This lever swings two gripping pins into the end of a sand core pack. All heights are from its pivot, a 10 mm pin in two bushes 12 mm outside with 8 mm barrels; 92 mm above, an air cylinder's fork pushes with up to 295 N through an 8 mm pin in bushes 10 mm outside, and the fork's root is 12.5 mm from that pin. Pin collars 32 mm across, each with a 20.1 mm slot and an M8 cross screw, clamp on at 83 and 188 mm below and must shift by 5 mm either way; a stop meets the inner face 11 to 15 mm below, at the root of a 22.5 mm wide slot with 3 mm corner radii. The pack adds 196 N, a table lies 233 mm below, and 80 arms are needed a year, left and right.

The collars' slots call for a 20 mm bar, so I saw bright square S235 and leave its faces as bought. Its four long edges come sharp and would ride up on the corners of the stop's slot, so I mill them to a 2 mm radius. The cylinder bends the arm most at the pivot: 295 N × 92 mm = 27 N m, over the 1,014 mm³ left beside the 12 mm bore and the rounded edges, is 27 MPa.

The top is rounded to 10 mm about its hinge and keeps 2.5 mm from the fork's root as it turns. Both bush bores have lead-ins at each mouth, because a bush is pressed in from each side.

Two slots, 9 mm wide, let the collars' screws move by 6 mm up or down. The arm ends 210 mm below the pivot, level with the lower collar at its lowest setting and 23 mm above the table. Everything is symmetrical, so one arm serves both sides.

The model, in build123d:

```python
"""Arm. The pivot is the origin. One arm serves both sides."""

from build123d import *

PIVOT_Z = 210
LEVER = 92  # pivot to top hinge
STRUT_Z = PIVOT_Z + LEVER
GRIP_DROPS = (83, 188)  # pivot to the upper and the lower gripping pin
LEAD_IN = 0.5
ARM_W, ARM_R = 20, 2
ADJUST = 6  # each seat can be set this far up or down its arm
M8_CLEAR = 9
PIVOT_D = 10
HINGE_D = 8
BUSH_WALL = 1


def turned(*points, plane=Plane.XY, mode=Mode.ADD):
    """Revolves an outline of (diameter, length) about the plane's normal."""
    with BuildSketch(Plane(plane.origin, plane.x_dir, -plane.y_dir)) as outline:
        with BuildLine():
            Polyline(*[(d / 2, z) for d, z in points], close=True)
        make_face()
    revolve(outline.sketch, Axis(plane.origin, plane.z_dir), mode=mode)


def chamfered_bore(d, start, end, plane=Plane.XY, lead=LEAD_IN):
    """A through hole with a lead-in at each mouth."""
    mouth = d + 2 * lead
    turned((0, start), (mouth, start), (d, start + lead), (d, end - lead), (mouth, end), (0, end), plane=plane, mode=Mode.SUBTRACT)


half = ARM_W / 2
with BuildPart() as arm:
    with BuildSketch(Plane.XY.offset(-PIVOT_Z)):
        RectangleRounded(ARM_W, ARM_W, ARM_R)
    extrude(amount=STRUT_Z + half)
    # The top is rounded to swing in its fork
    with BuildSketch(Plane.XZ):
        with Locations((0, LEVER)):
            Rectangle(2 * ARM_W, ARM_W, align=(Align.CENTER, Align.MIN))
            Circle(half, mode=Mode.SUBTRACT)
    extrude(amount=ARM_W, both=True, mode=Mode.SUBTRACT)
    for pin, z in ((PIVOT_D, 0), (HINGE_D, LEVER)):
        chamfered_bore(pin + 2 * BUSH_WALL, -half, half, Plane((0, 0, z), (1, 0, 0), (0, -1, 0)))
    # Slots for the seats' screws
    with BuildSketch(Plane.XZ):
        with Locations(*[(0, -drop) for drop in GRIP_DROPS]):
            SlotCenterToCenter(2 * ADJUST, M8_CLEAR, rotation=90)
    extrude(amount=half, both=True, mode=Mode.SUBTRACT)

result = arm.part
```
